A torsion spring shuts the lid over a burning lens when power fails, and this arbor holds the spring on the lid's hinge axis. Along that axis from the servo horn's face: two glued plywood ribs, 8 mm thick together, have a 14 mm hole; the coil, of 2 mm wire, 34 mm outside and about nine turns, lies between 11 and 35 mm. Opening the lid winds the coil 110° tighter. The spring gives up to 0.7 N m. Its long leg bears on the head with about 8 N, 84 mm from the axis; its short leg is hooked into the ribs on the other side, 31 mm from the axis. Between them they press the coil sideways on the arbor with about 30 N. The horn's central M3 screw, with a 5.6 mm head, must stay reachable with the spring in place. One is needed a year, and it rides on a light moving head.

The arbor carries only about 30 N, and weight on the head matters, so I print it hollow in PA12, with walls about 2.5 mm thick. Even at the coil's outer end, 27 mm from the ribs, that load bends the spigot with only 810 N mm, or about 4 MPa; PA12 bears some 45 MPa.

A 13.6 mm spigot glues into the ribs' 14 mm hole, with a 0.5 mm chamfer to start it. From 8 mm outward it becomes a 26 mm drum, whose step sets the depth against the ribs. The coil is 30 mm inside. Wound 110° tighter, it shrinks by about 1 mm, to 29 mm, so it never locks on the drum and keeps its torque.

At 36.5 mm a rim 1.5 mm thick and 34 mm in diameter stops the coil from walking off. It is no larger than the coil.

A 9 mm bore runs right through. The horn screw and its driver pass down it, so the lid comes off without breaking the glue.

CAD program (CadQuery, mm):

```python
"""Spring arbor."""

import cadquery as cq

LEAD_IN = 0.5
PLY = 4
SLOT_PLAY = 0.2
COIL_D = 34
ARBOR_D, ARBOR_DRUM_D, ARBOR_LENGTH, ARBOR_HEAD, ARBOR_WALL = 14, 26, 38, 1.5, 2.5

result = (
    cq.Workplane("XY")
    .circle(ARBOR_D / 2 - SLOT_PLAY)
    .extrude(2 * PLY)
    .faces("<Z")
    .chamfer(LEAD_IN)
    .faces(">Z")
    .workplane()
    .circle(ARBOR_DRUM_D / 2)
    .extrude(ARBOR_LENGTH - 2 * PLY)
    .faces(">Z")
    .workplane()
    .circle(COIL_D / 2)
    .extrude(-ARBOR_HEAD)
    .faces(">Z")
    .workplane()
    .cboreHole(
        ARBOR_D - 2 * ARBOR_WALL,
        ARBOR_DRUM_D - 2 * ARBOR_WALL,
        ARBOR_LENGTH - 2 * PLY - ARBOR_WALL,
    )
)
```
